Half of a launcher's turret, carrying one side of the tilting head. Datum: tilt axis at the split; x forward, y up, z outward.

- Other half: spigots 4.4 mm across, 0.9 long, and 2.9 mm screws at (±64.5, -39).
- Head: drum of radius 65, 65.8 on a ridge at the split, reaching z = 44; its 16 mm trunnion runs on to z = 53. Half the recoil, 50 N. It tilts from 20° to 55° up. The drum is a band, open below: at every tilt it leaves 219° to 321° free, counted from +x up and over the back. Its end wall leaves 136° to 321° free for posts, between radii 13 and 47.5.
- Tilt gearbox: ears land at z = 15.6 on (-20.6, 12.7) and (11.9, -26.3), with seats 6.1 mm across and 1 deep and 2.9 mm screws; its case reaches z = 23.1. The first takes 75 N sideways.
- Below: thrust ring at y = -43.7, radii 42 to 46 about the vertical axis. A gear screws on at x = ±9, z = 17.5, landing at y = -50, with the same seats and screws. Cables need 44 by 27 mm in the middle.
- Turn stop: arc slot, radii 32.3 to 39.7, 78° long, centred on +z, for ±31°.
- Deck hole above: radius 71.5 at y = -9.

50,000 a year.

Everything the head needs opens toward the split, so I mould the half in ABS and pull it along the tilt axis, with one slide for the floor's underside.

The cheek is part of a sphere of 65.5 mm radius with 2 mm walls. Inside it a plain bore, 16.3 mm at its mouth, carries the trunnion; 50 N on 16 × 8.5 mm is 0.4 MPa, so no bearing is needed. The bowl below has a skirt of 71 mm radius to fill the deck hole.

The gearbox posts are the hard part. The loaded one stands 43 mm out from the cheek's outer wall, and as a bare 6 mm post, 6.9 at its root, it would see 75 × 43 / 32 = 100 MPa, too much for ABS. Ribs brace both posts to each other and to the floor from just behind the case, and the loaded one also has a gusset that runs out in a 3 mm round.

A lug 16° wide under the floor works in the stop slot.

The part in build123d (millimetres):

```python
"""Right pivot shell, on the brief's datum. UPRIGHT brings in what is given in the product's coordinates:
x forward, y to the left, z up from the ground, with the tilt axis at z = 75."""

from functools import cache
from math import atan2, cos, degrees, radians, sin, sqrt, tan
from build123d import *

ADD, CUT, KEEP = Mode.ADD, Mode.SUBTRACT, Mode.INTERSECT
WALL = 2
DRAFT = 1
FINE_DRAFT = 0.6
PILOT = 2.3
CLEAR = 3.2
BOSS = 6
SHUT_OFF = 4  # the lean of faces where the mould's halves shut on each other
SEAT, SEAT_PLAY = 1, 0.1  # what sets a gear mesh is located by a boss or spigot in a seat this deep
PIVOT_Z = 75
ELEVATION = 25
SKIRT_R = 71
SKIRT_Z = 71.5
CHEEK_R = 65.5
CHEEK_FLAT = 64
BAND_R = 65
BAND_HALF = 44
CROWN_HALF = 14
FLANK_R = 49
TRUNNION_D = 16
BOWL_Z, BOWL_LUGS = 31.3, [(-64.5, 36), (64.5, 36)]
GEAR_SCREWS, CABLE_WAY = [(x, y) for x in (-9, 9) for y in (-17.5, 17.5)], (44, 27)
SUPPORT_Z = 29.2
STOP_R = (33, 39)
STOP_SPAN = 16
WORM_M = 0.5
FINE_M = 0.6
MAIN_M = 1
WORM_D, WORM_WHEEL, FINE_PINION, SPUR, PINION = 6.4, 48, 10, 46, 12
TRAVERSE_TEETH, SECTOR_TEETH, RING_TEETH = 60, 94, 56
WHEEL_X = FINE_M * (FINE_PINION + SPUR) / 2
WORM_X = WHEEL_X + (WORM_M * WORM_WHEEL + WORM_D) / 2
CASE_HALF = 9.3
EAR_T = 1.8
MOTOR_Y = -12
MOTOR_L = 32
CASE_EARS = [(-7, -20), (WORM_X, MOTOR_Y - MOTOR_L - 8.5)]
GUSSET = (8, 5)
GUSSET_R = 3
TRAVERSE_BOX_Z, SECTOR_ANGLE, SECTOR_BOX_Y, LOCK_ANGLE, LOCK_BOX_S = 12.3, 172, 13.8, 101, 24.9
LUG_ANGLES = (30, 150, 270)


def polar(r, angle):
    return r * cos(radians(angle)), r * sin(radians(angle))


def slope(angle):
    return tan(radians(angle))


TURRET = Location((0, 0, PIVOT_Z), (90, 0, 0))
HEAD = TURRET * Rot(0, 0, ELEVATION)
TUBE = HEAD * Rot(0, 90, 0)
LOCK_AT = polar(MAIN_M * (RING_TEETH + PINION) / 2, LOCK_ANGLE)
SECTOR_AT = polar(MAIN_M * (SECTOR_TEETH - PINION) / 2, SECTOR_ANGLE)
GEARBOXES = {"traverse": Pos(MAIN_M * (TRAVERSE_TEETH + PINION) / 2, 0, TRAVERSE_BOX_Z),
             "elevation": TURRET * Pos(*SECTOR_AT, SECTOR_BOX_Y) * Rot(0, 0, -90) * Rot(180, 0, 0),
             "lock": TUBE * Pos(*LOCK_AT, LOCK_BOX_S)}


def spot(place, x=0, y=0, z=0):
    """A point of a frame, in the product's coordinates."""
    return list((place * Pos(x, y, z)).position)


def rect(x0, x1, y0, y1, r=0):
    return [(x0, y0, r), (x1, y0, r), (x1, y1, r), (x0, y1, r)]


def fan(r0, r1, a0, a1):
    """Corners of a wedge between two angles that covers the radii r0 to r1."""
    steps = [a0 + (a1 - a0) * k / 4 for k in range(5)]
    return [polar(r0, a0), *[polar(r1 * 1.3, a) for a in steps], polar(r0, a1)] if r0 else [(0, 0), *[polar(r1 * 1.3, a) for a in steps]]


def outline(corners, inset=0):
    """A face through corners (x, y) or (x, y, radius), set in by inset."""
    if sum(a[0] * b[1] - b[0] * a[1] for a, b in zip(corners, corners[1:] + corners[:1])) < 0:
        corners = corners[::-1]
    points, runs = [Vector(c[0], c[1]) for c in corners], []
    for k, point in enumerate(points):
        before, after = (point - points[k - 1]).normalized(), (points[(k + 1) % len(points)] - point).normalized()
        inward, bend = Vector(-before.Y - after.Y, before.X + after.X), atan2(before.cross(after).Z, before.dot(after))
        point += inward * (inset / (1 + before.dot(after)))
        if len(corners[k]) < 3 or not corners[k][2]:
            runs.append([point])
            continue
        radius = max(corners[k][2] - inset * (1 if bend > 0 else -1), 0.3)
        reach, bulge = radius * tan(abs(bend) / 2), radius / cos(bend / 2) - radius
        runs.append([point - before * reach, point + (after - before).normalized() * bulge, point + after * reach])
    edges = []
    for run, following in zip(runs, runs[1:] + runs[:1]):
        edges += [Edge.make_three_point_arc(*run)] if len(run) == 3 else []
        edges.append(Edge.make_line(run[-1], following[0]))
    return Face(Wire(edges))


def block(corners, z0, z1, draft=DRAFT, inset=0, mode=ADD, on=Pos()):
    """An outline at z0, extruded to z1; it narrows on the way by the draft."""
    loft([on * Pos(0, 0, z0) * outline(corners, inset), on * Pos(0, 0, z1) * outline(corners, inset + abs(z1 - z0) * slope(draft))], ruled=True, mode=mode)


def post(places, d, z0, z1, draft=0, mode=ADD, on=Pos()):
    """Round posts or holes, d across at z0; they narrow toward z1 by the draft."""
    upright = (Align.CENTER, Align.CENTER, Align.MIN)
    with Locations(*[on * Pos(x, y, z0) * Rot(0 if z1 > z0 else 180, 0, 0) for x, y in places]):
        if draft:
            Cone(d / 2, d / 2 - abs(z1 - z0) * slope(draft), abs(z1 - z0), align=upright, mode=mode)
        else:
            Cylinder(d / 2, abs(z1 - z0), align=upright, mode=mode)


def pilots(places, z0, z1, d=PILOT, mode=CUT, on=Pos()):
    """Drafted holes for thread-forming screws, from their mouth at z0."""
    post(places, d + 0.1, z0, z1, FINE_DRAFT, mode, on)


def spin(profile, mode=ADD, on=Pos(), inset=0):
    """A profile of (r, z) or (r, z, radius), revolved about z."""
    revolve(on * Rot(90, 0, 0) * outline(profile, inset), Axis(on), mode=mode)


def beyond(on, z, side, mode=CUT):
    """All that lies above (side 1) or below (side -1) the height z of a frame."""
    with Locations(on * Pos(0, 0, z + side * 450)):
        Box(900, 900, 900, mode=mode)


def seats(places, d, z0, z1, mode=CUT):
    """Seats that locate bosses or spigots d across, from their floor at z0."""
    post(places, d + SEAT_PLAY, z0, z1, -3, mode)


def rib(start, end, thick, z0, z1):
    """A straight rib between two places, that thick at z0 and thicker at its root z1."""
    run = Vector(end) - Vector(start)
    block(rect(0, run.length, -thick / 2, thick / 2), z0, z1, -FINE_DRAFT, on=Pos(*start) * Rot(0, 0, degrees(atan2(run.Y, run.X))))


def lug_band(r0, r1, z0, z1, span, draft=0, angles=LUG_ANGLES):
    """Arcs of a ring, one about each angle."""
    lean = abs(z1 - z0) * slope(draft)
    with BuildPart() as band:
        for angle in angles:
            block(fan(0, r1, angle - span / 2, angle + span / 2), z0, z1, draft)
        spin([(r0, z0), (r1, z0), (r1 - lean, z1), (r0 + lean, z1)], KEEP)
    return band.part


O = [(0, 0)]


def cable_way():
    return rect(-CABLE_WAY[0] / 2, CABLE_WAY[0] / 2, -CABLE_WAY[1] / 2, CABLE_WAY[1] / 2, 13)


GEAR_Z = SUPPORT_Z - 6.2
UPRIGHT = TURRET.inverse()


def band_way():
    """The band's way through the skirt."""
    r, crease = BAND_R + 0.4, CROWN_HALF + 0.6
    spin([(0, -1), (r + crease * slope(SHUT_OFF), -1), (r, crease), (FLANK_R + 0.6, BAND_HALF + 0.5), (0, BAND_HALF + 0.5)])


def cheek(inset, mode):
    r, rim, flat = CHEEK_R - inset, BAND_HALF + 0.5 - inset / 2, CHEEK_FLAT - inset
    with BuildSketch(Plane.XZ) as section:
        with BuildLine():
            Polyline((sqrt(r**2 - flat**2), flat), (0, flat), (0, rim), (sqrt(r**2 - rim**2), rim))
            RadiusArc((sqrt(r**2 - rim**2), rim), (sqrt(r**2 - flat**2), flat), -r)
        make_face()
    revolve(section.sketch, Axis.Z, mode=mode)


BOWL = [(0, BOWL_Z), (56, BOWL_Z, 4), (SKIRT_R, 55, 20), (SKIRT_R, SKIRT_Z - 0.3, 2.5), (58, SKIRT_Z + 0.8), (0, SKIRT_Z + 0.8)]


@cache
def bowl_room():
    """The room in a pivot shell half, with the head's way through its top; the band's ends stop on its floor just beyond the range."""
    with BuildPart() as room:
        spin([(0, BOWL_Z + 1), (54.2, BOWL_Z + 1), (SKIRT_R - WALL, 55.6, 18), (SKIRT_R - WALL, SKIRT_Z - 2.2), (40, SKIRT_Z + 0.3), (0, SKIRT_Z + 0.3)], on=UPRIGHT * Rot(0, 0, 90))
        band_way()
        cheek(WALL, ADD)
        beyond(UPRIGHT * Pos(0, 0, BOWL_Z + 1.7) * Rot(-FINE_DRAFT, 0, 0), 0, -1)
        fillet(room.faces().sort_by(Axis.Y)[0].edges(), WALL)
    return room.part


def sector_ears():
    return [spot(UPRIGHT * GEARBOXES["elevation"], *ear)[:2] for ear in CASE_EARS]


def gearbox_posts(root):
    """The posts of the elevation gearbox, braced to each other and to the floor."""
    (x0, y0), (x1, y1) = upper, lower = sector_ears()
    floor, over_ear, over_case = BOWL_Z + 1 - PIVOT_Z, SECTOR_BOX_Y + EAR_T + SEAT + SEAT_PLAY, SECTOR_BOX_Y + CASE_HALF + 0.5
    post([upper, lower], BOSS, SECTOR_BOX_Y + EAR_T, root, -FINE_DRAFT)
    # The gusset runs out into the rib below it with a round
    step = y0 - GUSSET[0]
    rib((x0, step - GUSSET_R), (x0, y0 + GUSSET[1]), 1.7, over_ear, root)
    run_out = [(over_ear, step + 0.1), (over_case, step, GUSSET_R), (over_case, step - 2 * GUSSET_R), (over_ear, step - 2 * GUSSET_R)]
    block(run_out, -WALL, WALL, 0, mode=CUT, on=Pos(x0, 0) * Rot(0, -90, 0))
    for start, end in (upper, (x0, floor)), (upper, (x0 - 14, y0)), (lower, (x1, floor)), (lower, (x0, y1)):
        rib(start, end, 1.1, over_case, root)


def pivot_room(side):
    """The room without the trunnion's seat and the posts of the elevation gearbox."""
    with BuildPart() as seat:
        post(O, TRUNNION_D + 3.8, BAND_HALF + 0.5, SKIRT_R, -FINE_DRAFT)
        post(O, TRUNNION_D + 0.3, BAND_HALF + 0.5, SKIRT_R, FINE_DRAFT, CUT)
        if side > 0:
            gearbox_posts(SKIRT_R)
    return bowl_room() - seat.part


PIVOT_LUGS = [(x, z - PIVOT_Z) for x, z in BOWL_LUGS]
PIVOT_SPIGOT = 4.4


def lug_seats(mode):
    seats(PIVOT_LUGS, PIVOT_SPIGOT - 0.1, SEAT, 0, mode)


side = 1

feet = [(x, y) for x, y in GEAR_SCREWS if y < 0]
with BuildPart() as half:
    cheek(0, ADD)
    beyond(UPRIGHT, SKIRT_Z - 2, -1)
    spin(BOWL, on=UPRIGHT * Rot(0, 0, 90))
    beyond(Pos(), 0, -1)
    for x, y in PIVOT_LUGS:
        block([(-9, -3.3), (3.3, -3.3, 3.1), (3.3, 3.3, 3.1), (-9, 3.3)], 0, WALL + SEAT, 0, on=Pos(x, y) * Rot(0, 0, 0 if x > 0 else 180))
    if side < 0:
        post(PIVOT_LUGS, BOSS, 0, 8.5, DRAFT)
        post(PIVOT_LUGS, PIVOT_SPIGOT, 0, 0.1 - SEAT, 3)
    else:
        lug_seats(CUT)
        gearbox_posts(BAND_HALF + 0.5)
    add(pivot_room(side), mode=CUT)
    post(PIVOT_LUGS, CLEAR if side > 0 else PILOT, -SEAT, 9, mode=CUT)
    # Floor: cable way and bosses for the traverse gear
    block(cable_way(), BOWL_Z - 1, BOWL_Z + 3, 0, mode=CUT, on=UPRIGHT)
    post(feet, BOSS, GEAR_Z + WALL, BOWL_Z + 1, -DRAFT, on=UPRIGHT)
    pilots(feet, GEAR_Z + WALL, BOWL_Z + 3, on=UPRIGHT)
    add(UPRIGHT * lug_band(*STOP_R, BOWL_Z, SUPPORT_Z + 0.2, STOP_SPAN, DRAFT, [270]))  # traverse stop
    if side > 0:
        pilots(sector_ears(), SECTOR_BOX_Y + EAR_T, SECTOR_BOX_Y + EAR_T + 12)
    else:
        mirror(about=Plane.XY, mode=Mode.REPLACE)

result = half.part
```
